This link joins a welding robot's shoulder to its elbow, on the robot's right, and must be light. Measure outward from the robot's mid-plane and upward from the shoulder axis. The shoulder reducer meets it at 110 mm: 64 mm spigot, twelve M10 on a 90 mm circle, one 8 mm pin. The elbow reducer, 640 mm up, meets it at 108 mm: 94 mm spigot, sixteen M5 on a 123 mm circle. Peak torques are 1,200 and 600 N m.

A stop buffer with a 20 × 22 mm shank and M12 thread sits 38 mm behind the shoulder axis and 100 above, at 114 mm out. The elbow's own 28 mm buffer, 90 mm from its axis and 80 to 97 out, needs a stop at -88° and 208° from straight ahead, upward positive. Three M5 conduit clips go 112, 132 and 118 mm behind, at heights 130, 320 and 500, on faces 160 mm out. The arm leans over tables, so headroom under its middle matters. Yearly number: 2,000.

A light link that bends and twists wants a closed hollow section. A356 is sand cast round one core, with walls of about 7 mm, and on the inner side 9 to 13 mm between the ends and 20 to 26 mm behind the reducer faces. At mid-length the section is 103 × 76 mm, and 1,200 N m stresses it to about 20 MPa, so stiffness and castability govern.

The middle bows some 70 mm backward. Leaning forward, the arm gains that much headroom over a table compared with a straight one. Both ends close in rounded barrels behind the milled reducer faces.

The core is held through openings in the inner side, which are later shut by the two reducers, two 40 mm plugs and a 30 mm cap. The cap's seat lies 40 mm behind the line of the two axes, where its wall is over 6 mm deep all round. 10 mm further forward it would run into the rounded front edge, and its wall would be only 1 to 2 mm deep there, too little to seal a cap 5 mm thick. A thick boss takes the buffer's fitted shank, so a blow enters the casting there and not through the thread. A cast lug beside the elbow face meets the other buffer at both ends of its travel.

Three lugs on the back carry the conduit clips, and three spare M6 bosses stand on the inner side. These are thick spots, so they are cast against chills. Faces, pilots and threads are machined, then the arm is painted.

The part in CadQuery (millimetres):

```python
"""Lower arm."""

import cadquery as cq
from math import acos, atan2, copysign, cos, degrees, dist, hypot, pi, radians, sin, sqrt, tan

PITCH = {5: 0.8, 6: 1, 10: 1.5, 12: 1.75}  # ISO 261
LEAD_IN = 0.5
DRILL_POINT = 140
DRAFT = 1.5
STOCK = 3
LOWER_ARM = 640
RANGES = ((-170, 170), (-90, 145), (-85, 205), (-190, 190), (-180, 180), (-450, 450))
OVERRUN = (1, 3, 3)  # of J1 to J3, from the end of the range to the hard stop
J2_INNER = (90, 12, 15)  # circle, count, first
J3_OUTER = (123, 16, 0)
J2_FACE = 110
J3_FACE = 108
ARM_PARTING, ARM_WALL = 148, 7
ARM_ROWS = [(-78, -76, 80, 112, 170, 4), (0, -76, 80, 112, 172, 4), (90, -32, 97, 114, 188, 4.5), (190, 4, 113, 120, 198, 4.5), (320, 20, 123, 124, 200, 4.5),
            (450, 14, 117, 120, 191, 4.5), (540, -10, 102, 114, 180, 4.5), (640, -72, 74, 110, 170, 4), (714, -72, 74, 110, 166, 4)]
ARM_BOSSES, ARM_BUFFER, ARM_CAP, ARM_PLUGS = [(-86, 203), (-94, 244), (-92, 393)], (-38, 100), (-40, 474), [(-52, 160), (-66, 325)]  # the cap's seat keeps clear of the rounded front edge
BUFFER_D = 28
BUFFER_SHANK, BUFFER_SUNK, BUFFER_THREAD, BUFFER_BOSS = 20, 22, 14, 20  # a blow passes into the casting by the fitted shank, and the thread only keeps it in
ARM_LUGS = [(-112, 130), (-132, 320), (-118, 500)]


def polar(r, angle, at=(0, 0)):
    return at[0] + r * cos(radians(angle)), at[1] + r * sin(radians(angle))


def bolt_circle(d, count, first=0, at=(0, 0)):
    return [polar(d / 2, first + 360 * k / count, at) for k in range(count)]


def pad(at, r, z0, z1, draft=DRAFT):
    """A round pad at (x, z) from y = -z0 to y = -z1, where it is smaller by its draft."""
    height = abs(z1 - z0)
    return cq.Solid.makeCone(r, r - height * tan(radians(draft)), height, cq.Vector(at[0], -z0, at[1]), cq.Vector(0, copysign(1, z0 - z1), 0))


def turned(profile, points, top):
    """The profile (diameter, y) turned about y, at each point (x, z) with its top at y = -top."""
    tool = cq.Workplane("XY").polyline([(d / 2, y) for d, y in profile]).close().revolve(360, (0, 0, 0), (0, 1, 0)).val()
    return cq.Compound.makeCompound([tool.translate(cq.Vector(x, -top, z)) for x, z in points])


def seat(d, depth, top, at=(0, 0), lead=LEAD_IN):
    edge = [(d, -lead), (d + 2 * lead, 0)] if lead else [(d, 0)]
    return turned([(0, -depth), (d, -depth), *edge, (0, 0)], [at], top)


def drilled(d, depth, core, deep, points, top):
    point = core / 2 * tan(radians(90 - DRILL_POINT / 2))
    return turned([(0, -deep - point), (core, -deep), (core, -depth), (d, -depth), (d, 0), (0, 0)], points, top)


def reamed(d, depth, points, top, past=1):
    return drilled(d, depth, d - 0.2, depth + past, points, top)


def tapped(m, depth, points, top):
    return drilled(m, depth, round(m - PITCH[m] + 0.01, 1), depth + 2 * PITCH[m], points, top)


def buffer_socket(point, top):
    return seat(BUFFER_SHANK, BUFFER_SUNK + 0.5, top, point), tapped(12, BUFFER_THREAD + 2.5, [point], top + BUFFER_SUNK + 0.5)


def apart(r1, r2, distance):
    """The angle between two points at these radii that lie this far from each other."""
    return degrees(acos((r1 ** 2 + r2 ** 2 - distance ** 2) / (2 * r1 * r2)))


def section(x, y0, y1, z0, z1, n, slope):
    """The arm's outline across its length at x: n is how full it is. Both halves lean in from the parting by slope."""
    y, half, halves = (y0 + y1) / 2, (y1 - y0) / 2, []
    for high in (z1 - ARM_PARTING, z0 - ARM_PARTING):
        lean, turns = min(slope * abs(high), 0.6 * half), [k * pi / 400 for k in range(401)]
        rise = [abs(sin(t)) ** (2 / n) if 0 < k < 400 else 0 for k, t in enumerate(turns)]
        fine = [cq.Vector(-y - (half - lean * r) * copysign(abs(cos(t)) ** (2 / n), cos(t)), -ARM_PARTING - high * r, x) for t, r in zip(turns, rise)]
        run = [0]
        for a, b in zip(fine, fine[1:]):
            run.append(run[-1] + (b - a).Length)
        points = [fine[0]]
        for k in range(1, 12):
            s = run[-1] * k / 12
            i = sum(r <= s for r in run) - 1
            points.append(fine[i] + (fine[i + 1] - fine[i]) * ((s - run[i]) / (run[i + 1] - run[i])))
        points.append(fine[-1])
        ways = [cq.Vector(lean, -way * high, 0).normalized() * (run[-1] / 12) for way in (1, -1)]
        halves.append(cq.Edge.makeSpline(points, tangents=ways, parameters=list(range(13)), scale=False))
    return cq.Wire.assembleEdges(halves)


def barrel(row, depth):
    """Rows that close an end round its joint's axis."""
    x, y0, y1, z0, z1, n = row
    y, rows = (y0 + y1) / 2, []
    for f in (0.12, 0.2, 0.3, 0.4, 0.5, 0.6, 0.7, 0.8, 0.87, 0.93, 0.97):
        full = 1 - (1 - f) ** 4 * 0.6
        rows.append((x + depth * (1 - sqrt(1 - f * f)), y + (y0 - y) * f, y + (y1 - y) * f, *[ARM_PARTING + (z - ARM_PARTING) * full for z in (z0, z1)], n))
    return rows


def even(rows, count=40):
    """Rows at even steps, on curves that pass through the given ones and never overshoot them."""
    steps = [hypot(b[0] - a[0], max(abs(v - u) for u, v in zip(a[1:5], b[1:5]))) for a, b in zip(rows, rows[1:])]
    rates = [[(v - u) / h for u, v in zip(a, b)] for a, b, h in zip(rows, rows[1:], steps)]
    slopes = [rates[0], *([2 * p * q / (p + q) if p * q > 0 else 0 for p, q in zip(a, b)] for a, b in zip(rates, rates[1:])), rates[-1]]
    out = []
    for i in range(count):
        s, k = i * sum(steps) / (count - 1), 0
        while k < len(steps) - 1 and s > steps[k]:
            s, k = s - steps[k], k + 1
        t, h = s / steps[k], steps[k]
        out.append([(1 + 2 * t) * (1 - t) ** 2 * a + t * (1 - t) ** 2 * h * p + t * t * (3 - 2 * t) * b + t * t * (t - 1) * h * q for a, b, p, q in zip(rows[k], rows[k + 1], slopes[k], slopes[k + 1])])
    return out


def arm_body(rows):
    rows = even(barrel(rows[0], rows[1][0] - rows[0][0]) + rows[1:-1] + barrel(rows[-1], rows[-2][0] - rows[-1][0])[::-1])
    near = [(rows[max(k - 1, 0)], rows[min(k + 1, len(rows) - 1)]) for k in range(len(rows))]
    steep = [min(hypot(1, max(abs(b[1] - a[1]), abs(b[2] - a[2])) / (b[0] - a[0])), 4) for a, b in near]
    return cq.Workplane(obj=cq.Solid.makeLoft([section(*r, tan(radians(DRAFT)) * s) for r, s in zip(rows, steep)]))


ARM_ROOM_ROWS = [(-66, -64, 68, 135, 163, 3), (0, -64, 68, 136, 165, 3), (52, -46, 80, 136, 173, 3.8), *[(x, y0 + ARM_WALL, y1 - ARM_WALL, max(z0 + ARM_WALL + 2, 127), z1 - ARM_WALL, n) for x, y0, y1, z0, z1, n in ARM_ROWS[2:-2]],
                 (640, -56, 57, 128, 162, 3), (694, -56, 57, 128, 156, 3)]
ELBOW = (0, LOWER_ARM)
BOSS_FACE, PLUG_D, PLUG_FLOORS, LUG_FACE, CAP_D, CAP_FLOOR = 114, 40, (123, 128), 160, 30, 127
J3_STOP_CIRCLE, J3_LUG_R, J3_LUG_END = 90, 12, 84
J3_LUG = [polar(J3_STOP_CIRCLE, end + side * (OVERRUN[2] + apart(J3_STOP_CIRCLE, J3_STOP_CIRCLE, J3_LUG_R + BUFFER_D / 2)), ELBOW) for side, end in zip((-1, 1), RANGES[2])]
ARM_FEATURES = [
    seat(156, 4, J2_FACE - 4, lead=0),  # J2 face
    seat(144, 4, J3_FACE - 4, ELBOW, lead=0),  # J3 face
    seat(64, 6, J2_FACE),  # J2 pilot
    seat(94, 5, J3_FACE, ELBOW),  # J3 pilot
    *[seat(PLUG_D, 8, floor - 8, at, lead=0) for at, floor in zip(ARM_PLUGS, PLUG_FLOORS)],  # core plug seats
    seat(CAP_D, 11, CAP_FLOOR - 11, ARM_CAP, lead=0),  # cap seat
    *[seat(26, 4, BOSS_FACE - 4, at, lead=0) for at in ARM_BOSSES],  # boss faces
    seat(2 * BUFFER_BOSS + 4, 4, BOSS_FACE - 4, ARM_BUFFER, lead=0),  # buffer face
    tapped(10, 20, bolt_circle(*J2_INNER), J2_FACE),  # J2 threads
    tapped(5, 15, bolt_circle(*J3_OUTER, ELBOW), J3_FACE),  # J3 threads
    tapped(6, 9, ARM_BOSSES, BOSS_FACE),  # boss threads
    *buffer_socket(ARM_BUFFER, BOSS_FACE),
    reamed(8, 9, [polar(J2_INNER[0] / 2, J2_INNER[2] + 180 / J2_INNER[1])], J2_FACE),  # a dowel stands between the first two screws of the circle
    tapped(5, 10, ARM_LUGS, LUG_FACE).mirror("XZ", (0, -LUG_FACE, 0)),  # clip threads, from the other side
]


def stop_lug():
    (x0, z0), (x1, z1) = J3_LUG
    d = 2 * (J3_LUG_R + 1)
    return (
        cq.Workplane("ZX", origin=((x0 + x1) / 2, -126, (z0 + z1) / 2))
        .slot2D(dist(*J3_LUG) + d, d, degrees(atan2(x1 - x0, z1 - z0)))
        .extrude(126 - J3_LUG_END, taper=DRAFT)
        .faces(">Y").edges().fillet(2)
    )


def clip_lug(x, z):
    """A cast lug with draft on both sides of its parting."""
    parting = ARM_PARTING + 0.3
    origin = (x + 7.5, -parting, z)
    inner = (
        cq.Workplane("ZX", origin=origin)
        .rect(16, 21).offset2D(6)
        .extrude(parting - (ARM_PARTING - 10), taper=DRAFT)
        .faces(">Y").edges().fillet(2)
    )
    outer = (
        cq.Workplane("XZ", origin=origin)
        .rect(21, 16).offset2D(6)
        .extrude(LUG_FACE - parting, taper=DRAFT)
        .faces("<Y").edges().fillet(2)
    )
    return inner.union(outer)


def arm_outside():
    body = arm_body(ARM_ROWS)
    body = body.union(pad((0, 0), 72, ARM_PARTING - 8, J2_FACE - STOCK), clean=False)
    body = body.union(pad(ELBOW, 68.7, ARM_PARTING, J3_FACE - STOCK), clean=False)
    for at in ARM_BOSSES:
        body = body.union(pad(at, 13, ARM_PARTING - 12, BOSS_FACE - 2, 5), clean=False)
    body = body.union(pad(ARM_BUFFER, BUFFER_BOSS + 2, ARM_PARTING - 12, BOSS_FACE - 2, 5), clean=False)
    body = body.union(stop_lug(), clean=False)
    for x, z in ARM_LUGS:
        body = body.union(clip_lug(x, z), clean=False)
    return body


def arm_room():
    room = arm_body(ARM_ROOM_ROWS)
    for at, r in (((0, 0), 28), (ELBOW, 40), (ARM_CAP, 11), *[(at, 16) for at in ARM_PLUGS]):
        room = room.union(pad(at, r, ARM_PARTING - 3, 80), clean=False)
    return room.cut(pad(ARM_BUFFER, BUFFER_BOSS + 3, BOSS_FACE, BOSS_FACE + 48, 11), clean=False)


arm = arm_outside().cut(arm_room())
for feature in ARM_FEATURES:
    arm = arm.cut(feature, clean=False)

result = arm
```
